- Turns a live variable capacitor from an earthed motor drive, in an RF matching box.
- Datum: the face of the earthed wall between them, on the capacitor's side.
- Live side: a coupling with a clamp hub, 8 mm bore and 11 mm long, whose mouth is 46 mm from the wall. It is at up to 4.3 kV peak, 13.56 MHz.
- Drive side: a steel screw with an 8 mm socket, 12 mm deep, whose mouth is 10.5 mm behind the datum. A 3 mm spring pin crosses it 15.5 mm behind the datum.
- In the wall, a dry plastic bush of 8.08 mm bore carries the turning part.
- Torque is 0.4 N m in normal use. If the capacitor jams, the motor can give 0.91 N m.
- It makes up to 4.75 turns each way from the middle, at about 1.8 turns a second, in air up to 52 °C.
- Two per box, 600 a year.

PEEK is chosen because this shaft must insulate and transmit torque at once. Between coupling and wall lie 46 mm of bare plastic for 4.3 kV, or less than 0.1 kV per mm.

The coupling, bush and socket all suit 8 mm, a stock rod size. As extruded, such rod is usually a tenth or more over size and would not enter the 8.08 mm bush, so it is bought centreless ground to 8 h9 (7.964 to 8.000 mm). The lathe then only cuts the rod to length and chamfers its ends by 1 mm, so that they enter hub and socket easily. One cross hole is then drilled, 6 mm from the drive end.

That hole is the weakest section. In a jam, the shear stress there is 910/(π × 8³/16 - 3 × 8²/6) = 13 N/mm². The pin presses on the hole's wall with at most 6 × 910/(3 × 8²) = 28 N/mm². PEEK yields near 100 N/mm², so both leave a good margin.

The length is 78 mm. It fills the hub to within 0.5 mm and stops 1 mm short of the socket's bottom, so the shaft cannot be squeezed endwise between the two.

The part in OpenSCAD (millimetres):

```openscad
// Insulating shaft. z = 0 is its drive end, 21.5 mm behind the brief's datum; the capacitor lies toward -z.
// NOSE_Z and CROSS_PIN_Z count from the wall's drive side, 2.5 mm behind the datum.

$fn = 96;

CHAMFER = 1;
NOSE_Z = 8;
SOCKET_L = 12;
CROSS_PIN_Z = 13;
SHAFT_D = 8;
SHAFT_L = 78;
SHAFT_END = NOSE_Z + SOCKET_L - 1;
CROSS_PIN_D = 3;
eps = 0.1;

// A rod from z0 to z1 with both ends chamfered.
module rod(d, z0, z1, c) {
    rotate_extrude()
        polygon([
            [0, z0],
            [d / 2 - c, z0],
            [d / 2, z0 + c],
            [d / 2, z1 - c],
            [d / 2 - c, z1],
            [0, z1]
        ]);
}

difference() {
    rod(SHAFT_D, -SHAFT_L, 0, CHAMFER);

    // cross pin hole
    translate([0, 0, CROSS_PIN_Z - SHAFT_END])
        rotate([0, 90, 0])
            cylinder(d = CROSS_PIN_D, h = SHAFT_D + 2 * eps, center = true);
}
```
